Job: join a delta robot's upper arm to its shoulder reducer, and run in the shoulder's bearing and seals. Heights count from the hub's arm-side end.

- Arm: an 80 mm bore takes the first 10 mm. A 6 mm dowel sits at radius 29.
- Two lip seals for an 80 mm shaft, from 19 to 39 mm.
- Crossed-roller bearing 70 × 100 × 13, from 51 to 64 mm.
- Round nut M68 × 1.5, 10 mm long, which clamps the bearing's inner ring.
- Reducer carrier: flat face at 76 mm, eight M8 threads on a 52 mm circle, an M10 thread in the centre, and a 6 mm dowel at radius 26, opposite the arm's.

The eight arm screws pass right through the hub. Peak torque is 380 N·m. The arm end is washed down as far as the outer seal; beyond the seals is gear oil. 900 a year.

Water reaches the outer seal's lip, and the lips need a hard track. Stainless 420 gives both: I turn the hub from bar, induction-harden the track and grind track and bearing seat.

The diameters step down from 80 to 70 to the M68 thread, so bearing and nut go on from the reducer's end. The bearing seat is 12.5 mm long, 0.5 mm shorter than the ring, so the nut presses on the ring and not on the hub. The nut ends 2 mm short of the carrier, so only the hub's end face meets it.

A 30 mm bore lightens the hub and stops at a 14 mm web, on which one M10 screw holds the hub before the arm is fitted. Eight 9 mm holes pass the arm screws. At 17 kN each, friction carries 8 × 17 × 0.12 × 26 = 420 N·m. The thinnest wall is 2.25 mm, between those holes and the thread's relief.

The model, in build123d:

```python
"""Output hub. Stainless, since it is washed as far as the outer seal's lip. Only its end face meets the reducer's carrier."""

import math
from build123d import *

SLIP = 0.04
LEAD = 0.5
K5 = 0.01
CLEAR = {3: 3.4, 4: 4.5, 5: 5.5, 6: 6.6, 8: 9, 10: 11, 16: 17.5}
HUB_Z = 24
ROLLER_Z = 75
CARRIER_Z = 100
ROLLER, SHAFT_SEAL = (70, 100, 13), (80, 100, 10)
ROLLER_END = ROLLER_Z + ROLLER[2]
HUB_THREAD = 68
HUB_NIP = 0.5
HUB_RELIEF = 3
HUB_CIRCLE, HUB_DOWEL_R = 52, 29


def sin(angle):
    return math.sin(math.radians(angle))


def cos(angle):
    return math.cos(math.radians(angle))


def polar(r, angle):
    return r * cos(angle), r * sin(angle)


def circle_of(count, diameter, start=0):
    return [polar(diameter / 2, start + k * 360 / count) for k in range(count)]


DOWN = (Align.CENTER, Align.CENTER, Align.MAX)
FLIP = Rot(180, 0, 0)


def outline(corners, plane=Plane.XY):
    """A polygon on a plane. A third number on a corner is its chamfer, or its radius if negative."""
    points, rounds = [], []
    for before, (x, y, *edge), after in zip([corners[-1], *corners], corners, [*corners[1:], corners[0]]):
        here = Vector(x, y)
        if edge and edge[0] > 0:
            points += [here + (Vector(*other[:2]) - here).normalized() * edge[0] for other in (before, after)]
        else:
            points.append(here)
            rounds += [(here, -edge[0])] if edge else []
    face = Face(Wire.make_polygon(points))
    for here, radius in rounds:
        face = face.fillet_2d(radius, [face.vertices().sort_by_distance(here)[0]])
    return plane * (face if face.normal_at().Z > 0 else -face)


def half(*corners):
    """The half section of a round piece, from (diameter, z) corners."""
    return outline([(d / 2, *rest) for d, *rest in corners], Plane.XZ)


def drilled(d, depth):
    Cylinder(d / 2, depth, align=DOWN, mode=Mode.SUBTRACT)


HUB_SCREWS = circle_of(8, HUB_CIRCLE, 22.5)
ARM_DOWEL, CARRIER_DOWEL = (HUB_DOWEL_R, 0), (-HUB_CIRCLE / 2, 0)

shoulder, step, end, core = ROLLER_Z - HUB_Z, ROLLER_END - HUB_NIP - HUB_Z, CARRIER_Z - HUB_Z, HUB_THREAD - 2.5
with BuildPart() as hub:
    revolve(half((30, 0, LEAD), (SHAFT_SEAL[0] - SLIP, 0, 1), (SHAFT_SEAL[0] - SLIP, shoulder, 1), (ROLLER[0] + K5, shoulder), (ROLLER[0] + K5, step, LEAD),
                 (core, step), (core, step + HUB_RELIEF), (HUB_THREAD, step + HUB_RELIEF), (HUB_THREAD, end, 1), (CLEAR[10], end), (CLEAR[10], end - 14), (30, end - 14)), Axis.Z)
    with Locations((0, 0, end)):
        with Locations(*HUB_SCREWS):
            drilled(CLEAR[8], end)
        with Locations(CARRIER_DOWEL):
            drilled(6, 12)
    with Locations(FLIP), Locations(ARM_DOWEL):
        drilled(6, 12)

result = hub.part
```
